At each end of a screw-driven slide's stroke a fixed stop has to catch the carriage, even when someone winds the handwheel hard: 100 N on a 41 mm crank and a 4 mm lead make 100 x 2π x 41 / 4 = 6.4 kN, or about 5.5 kN after friction. The stop sits on the slide's aluminium floor, 10 mm thick, between two rails whose inner sides are 41 mm apart, and meets a rib on the carriage, 22 mm wide and 3 to 16 mm above the floor; beside the rib, from 12.5 mm off the centre line outward, guide blocks begin only 1 mm behind its lower end and must not be hit. The ball nut passes 10 mm above the floor, and 40 stops are needed a year.

The stop must push on the rib and on nothing else. Its nose is 22 mm wide like the rib, and the block widens to 38 mm only 10 mm further back. A nose of the full 38 mm would stand 1 mm from the guide blocks at the lower end of the stroke.

At 8 mm thick it overlaps the rib by 5 mm and stays 2 mm under the ball nut. The contact is about 20 x 5 mm, so 5.5 kN gives 55 MPa, which steel and an aluminium carriage both bear.

Three M6 countersunk screws hold it. Their heads lie flush, since raised heads would catch the nut, and the cones centre them so that they share the load: 5500 / (3 x 20.1) = 91 MPa in shear. One screw sits close behind the nose, 21 mm from the rear edge, and keeps the nose from lifting. The block is laser-cut from plate, drilled, countersunk and zinc plated.

The part in OpenSCAD (millimetres):

```openscad
// Stop block. Its nose, on y = 0, meets the slider's rib between the guide blocks, and takes the 5.5 kN of a hand's full force on the wheel.

$fn = 96;
eps = 0.01;

SLIDE_FLOOR_Y = 30;
BLOCK_H = 16;
SLIDER_SEAT = [11, SLIDE_FLOOR_Y - BLOCK_H];
// the lift's stop blocks
END_STOP_W = 38;
END_STOP_L = 32;
END_STOP_T = 8;
END_STOP_NOSE = 10;
END_STOP_R = 2;
END_STOP_SCREWS = [[-10, 23, END_STOP_T], [0, 11, END_STOP_T], [10, 23, END_STOP_T]];  // from the face that the slider meets
CLEAR_6 = 6.6;

// A polygon that is symmetric about the y axis, from its right half, with its outer corners rounded.
module both_sides(points, r) {
    offset(r = r) offset(delta = -r)
        polygon(concat(points, [for (i = [len(points) - 1 : -1 : 0]) [-points[i][0], points[i][1]]]));
}

// A through hole with a 90 degree countersink, down from z = 0.
module countersink_hole(r, sink_r, depth) {
    translate([0, 0, -depth - eps])
        cylinder(r = r, h = depth + 2 * eps);
    translate([0, 0, r - sink_r])
        cylinder(r1 = r, r2 = sink_r + eps, h = sink_r - r + eps);
}

module stop() {
    nose = SLIDER_SEAT[0];
    difference() {
        linear_extrude(END_STOP_T)
            both_sides([[nose, 0], [END_STOP_W / 2, END_STOP_NOSE], [END_STOP_W / 2, END_STOP_L]], END_STOP_R);
        for (p = END_STOP_SCREWS)
            translate(p)
                countersink_hole(CLEAR_6 / 2, 1.12 * 6, END_STOP_T);  // the ball nut passes over the heads as it is put in
    }
}

stop();
```
